Design the piece that closes the front of a small motor, holds the rotor's front bearing and carries a gearhead's adapter plate. All positions are from its rear face, which rests on a step in the motor's steel tube. The tube has a 33 mm seat from 0 to 5 mm, and its edge is then staked inward to 31.8 mm diameter. The bearing, 13 mm outside and 5 mm wide, lies from 0 to 5 mm; its outer ring must slide, and a light spring pushes it forward. The 4 mm shaft passes through. The adapter rests at 6 mm, is centred by its 14 mm bore, and is held by two M3 x 8 screws on a 23 mm circle that reach 5.2 mm in. Assembly jigs are pinned in the same two holes. 1,000 a year.

Turned aluminium suits the number and keeps the mass down. The bearing seat and the 33.05 mm spigot are cut in one chucking, so the rotor runs true to the tube. The seat is bored to 13.02 mm because the press fit in the tube closes it slightly, and the outer ring must still slide. A lip with a 10 mm bore stops the ring and leaves the inner ring free.

The spigot's front edge has a 0.6 mm chamfer for the staked metal to lie on. Beyond it a 31 mm collar, 1 mm long, stays 0.4 mm inside the staked edge and holds the adapter clear of it.

A 13.95 mm pilot, 2 mm long, centres the adapter. The M3 threads run through the full 6 mm, so they can be tapped from either side and take the jig's pins from the rear.

The model, in FreeCAD:

```python
"""Front flange."""

import FreeCAD as App
import Part
from FreeCAD import Vector

SLIP = 0.05
G7 = 0.02
SPIGOT_TIGHT = 0.05
EDGE = 0.3
LEAD_IN = 0.5
M3 = 3
GROOVE_W = 1
SEAT_D = 33
SPIGOT_L = 5
STAKE = 0.6                                     # the front edge is staked over the flange
B624 = (4, 13, 5, 6.9)
SHOULDER = 3                                    # a seat's lip is this much narrower
COLLAR_D, PILOT_D, PILOT_L = 31, 14, 2
ADAPTER_PCD = 23
FLANGE_L = SPIGOT_L + GROOVE_W


def rod(d, start, end, x=0):
    """A cylinder along z, on the axis unless x is given."""
    return Part.makeCylinder(d / 2, end - start, Vector(x, 0, start))


def rims(part, *places):
    """The round edges at each (diameter, z)."""
    return [e for e in part.Edges if isinstance(e.Curve, Part.Circle) for d, z in places
            if abs(2 * e.Curve.Radius - d) < 1e-3 and abs(e.Curve.Center.z - z) < 1e-3]


spigot, pilot, length = SEAT_D + SPIGOT_TIGHT, PILOT_D - SLIP, FLANGE_L + PILOT_L
p = rod(spigot, 0, SPIGOT_L).multiFuse([
    rod(COLLAR_D, SPIGOT_L, FLANGE_L),
    rod(pilot, FLANGE_L, length),
]).removeSplitter()
p = p.cut(rod(B624[1] + G7, 0, B624[2]))
p = p.cut(rod(B624[1] - SHOULDER, 0, length))
p = p.makeChamfer(EDGE, rims(p, (spigot, 0), (pilot, length)))
p = p.makeChamfer(LEAD_IN, rims(p, (B624[1] + G7, 0)))
p = p.makeChamfer(STAKE, rims(p, (spigot, SPIGOT_L)))
for x in (ADAPTER_PCD / 2, -ADAPTER_PCD / 2):
    p = p.cut(rod(M3, 0, FLANGE_L, x))

result = p
Part.show(result)
```
